Stuck to a rocker switch with foam tape, this small part lets a straight-moving finger both push and pull the rocker, with 8 N and at worst 13 N. The finger ends in a rounded knuckle, 1.45 mm in radius and 5.7 mm wide, with a steel pin of 1.2 mm diameter and 10 mm length through its centre; the arm's flat sole lies 1.85 mm behind the pin's axis. The knuckle needs 0.35 mm of room each way along the pin, and the rocker tilts and drifts up to 4 mm sideways as it moves. It is used indoors, and 200,000 are made a year.

A pull needs something round the pin, and the drift needs that to be long, so the pad has two loops with slots 1.4 mm high in which the pin travels 4.8 mm. They stand 6.4 mm apart, which gives the knuckle its 0.35 mm each way.

In a 13 N pull each strap takes 6.5 N at mid-span. It is 1.8 mm wide, 0.75 mm thick and 6.2 mm long, so 6.5 × 6.2/8 over 0.169 mm³ gives 30 MPa. Moist PA6 stands about 45 MPa. In a push the pin bears on solid material above the plate.

The plate is 10.8 × 14.5 mm, which spreads 13 N over the tape at 0.08 MPa on average. It is 1.2 mm thick, with a trough 0.5 mm deep so that the knuckle can sit close to the switch. Injection moulding makes it in one piece, with a slide from each side for the slots.

The part in build123d (millimetres):

```python
"""Pad."""

from build123d import *

KNUCKLE_R = 1.45
PAD_SIZE = (10.8, 14.5)
PAD_CORNER = 1.0
PAD_FACE = 1.1
PAD_PLATE = 1.2
TROUGH = 0.5
TROUGH_R = 2.2
LOOP_Z = (3.2, 5.0)
LOOP_SLOT = 1.4
PAD_FLOAT = 4.8

with BuildPart() as pad:
    with BuildSketch(Plane.XZ.offset(-PAD_FACE)):
        RectangleRounded(*PAD_SIZE, PAD_CORNER)
    extrude(amount=-PAD_PLATE)
    with BuildSketch(Plane.XY):  # trough for the knuckle
        with Locations((0, PAD_FACE + TROUGH - TROUGH_R)):
            SlotCenterToCenter(PAD_FLOAT, 2 * TROUGH_R)
    extrude(amount=PAD_SIZE[1], both=True, mode=Mode.SUBTRACT)
    for side in (-1, 1):
        with BuildSketch(Plane.XY.offset(side * LOOP_Z[0])):
            SlotCenterToCenter(PAD_FLOAT, 2 * KNUCKLE_R)
            Rectangle(PAD_FLOAT + 2 * KNUCKLE_R, PAD_FACE + TROUGH, align=(Align.CENTER, Align.MIN))
            SlotCenterToCenter(PAD_FLOAT, LOOP_SLOT, mode=Mode.SUBTRACT)
        extrude(amount=side * (LOOP_Z[1] - LOOP_Z[0]))

result = pad.part
```
